An inverter and a motion sensor ride inside a field vehicle, above its battery tray. They need a common base that can be loaded on the bench.

- Datum: the centreline, at the rear pair of supports; y runs forward.
- Supports: M6 threaded inserts at x ±185, y 0 and 433, with level tops.
- Chassis rails stand 205 mm either side of the centreline.
- Inverter: 5.2 kg, centred at y −163.5, body 330 × 170 mm, M5 holes at x ±172. It feeds a 200 V motor, and its case must be earthed to the chassis.
- Sensor: 75 g, centred at y 406.5, M5 holes at x ±30.
- Cables rise from below on both sides, at 70 to 155 mm from the centreline and y 50 to 130.
- Units are fitted and changed from above; the underside can't be reached.
- Bumps: three times the weight. Damp, but out of direct spray.
- Five a year.

One flat sheet does this job: 4 mm aluminium 5052, laser-cut to 398 × 740 mm, which leaves 6 mm to each rail. Four 7.5 mm holes meet the M6 inserts with some play, since those sit in a weldment.

The underside is out of reach, so 5 mm holes take clinch studs, and the units are nutted down from above. Two windows, 130 × 110 mm with 15 mm corners, let the cables through.

The inverter hangs behind the rear supports: 153 N at 163.5 mm is 25 N m. The plate's own overhang, 34 N at 137 mm, adds 5 N m. The weakest section is at the windows, where only 138 mm of width remains. There 27 N m gives about 74 MPa, under two fifths of the sheet's yield. Anodising is enough in a damp space, but it insulates, so the plate can't be relied on to earth the inverter's case. An earth lead of 10 mm² does that: it runs from the earth terminal on the case, over the plate's edge, to a bare M6 stud on the right-hand chassis rail. The chassis's designer is asked for that stud, 20 mm long, welded upright on the rail's top at x 225, y −60, and masked from the paint. There it clears the plate and is reached from above. The joint is greased against rust, and the inverter stays off until less than 0.1 ohm is measured from its case to the chassis.

CAD program (build123d, mm):

```python
"""Equipment plate. The rear supports, the brief's datum, lie at y = 363.5; the underside is z = 0."""

import math
from build123d import *

Z = Vector(0, 0, 1)
SIDES = (-1, 1)
CUT = Mode.SUBTRACT
LOOSE = {5: 6.5, 6: 7.5, 8: 10}  # holes that meet those of a folded or welded piece
RIVET_HEAD = 1.5
RAIL_X = 225
RAIL_W = 40
TRAY_Y = (340, 820)
BOARD_SCREW_X = 185
TRAY_SHIM_T = 2
SHELF_PLATE_Y, SHELF_PLATE_T = (90, 830), 4
HATCH_X, HATCH_Y = (40, 170), (400, 510)  # ways from the plate down to the tray
PLATE_UNITS = {"Inverter": ((0, 200), (330, 170, 90)), "Inertial unit": ((0, 770), (46, 40, 24))}


def rounded_edges(points, closed=True):
    """Lines and tangent arcs through corners (u, v) or (u, v, radius)."""
    spots, corners = [Vector(p[0], p[1]) for p in points], []
    for k, p in enumerate(points):
        if len(p) < 3 or not p[2]:
            corners.append((spots[k], None, spots[k]))
            continue
        back, on = (spots[k - 1] - spots[k]).normalized(), (spots[(k + 1) % len(spots)] - spots[k]).normalized()
        half = math.acos(back.dot(on)) / 2
        run = p[2] / math.tan(half)
        corners.append((spots[k] + back * run, spots[k] + (back + on).normalized() * (p[2] / math.sin(half) - p[2]), spots[k] + on * run))
    edges = []
    for k, (start, middle, end) in enumerate(corners):
        if middle is not None:
            edges.append(Edge.make_three_point_arc(start, middle, end))
        following = corners[(k + 1) % len(corners)][0]
        if (closed or k < len(corners) - 1) and (following - end).length > 1e-6:
            edges.append(Edge.make_line(end, following))
    return edges


def outline(points, plane=Plane.XY):
    """A face with those corners, facing as its plane does."""
    area = sum(a[0] * b[1] - b[0] * a[1] for a, b in zip(points, [*points[1:], points[0]]))
    return plane.location * Face(Wire(rounded_edges(points if area > 0 else points[::-1])))


def oblong(u0, u1, v0, v1, r=0):
    return [(u0, v0, r), (u1, v0, r), (u1, v1, r), (u0, v1, r)]


def level(z):
    return Plane.XY.offset(z)


def block(x0, x1, y0, y1, z0, z1, r=0, mode=Mode.ADD):
    """A block with upright edges of radius r."""
    extrude(outline(oblong(x0, x1, y0, y1, r), level(z0)), z1 - z0, mode=mode)


def drill(d, spots, way, depth):
    add([Solid.make_cylinder(d / 2, depth, Plane(spot, z_dir=way)) for spot in spots], mode=CUT)


def tray_beam_y():
    inset = RAIL_W / 2 + RIVET_HEAD + TRAY_SHIM_T
    return TRAY_Y[0] + inset, TRAY_Y[1] - inset


def ear_spots(size):
    """The holes of an electronic unit's two ears."""
    return [Vector(side * (size[0] / 2 + 7), 0, 0) for side in SIDES]


def equipment_studs(units):
    return [Vector(*spot) + p for spot, size in units.values() for p in ear_spots(size)]


half, t = RAIL_X - RAIL_W / 2 - 6, SHELF_PLATE_T
with BuildPart() as plate:
    block(-half, half, *SHELF_PLATE_Y, 0, t, 6)
    drill(LOOSE[6], [(side * BOARD_SCREW_X, y) for side in SIDES for y in tray_beam_y()], Z, t)
    drill(5, equipment_studs(PLATE_UNITS), Z, t)  # for clinch studs; the inverter is earthed by a lead of its own
    for side in SIDES:
        block(*sorted(side * x for x in HATCH_X), *HATCH_Y, 0, t, 15, CUT)

result = plate.part
```
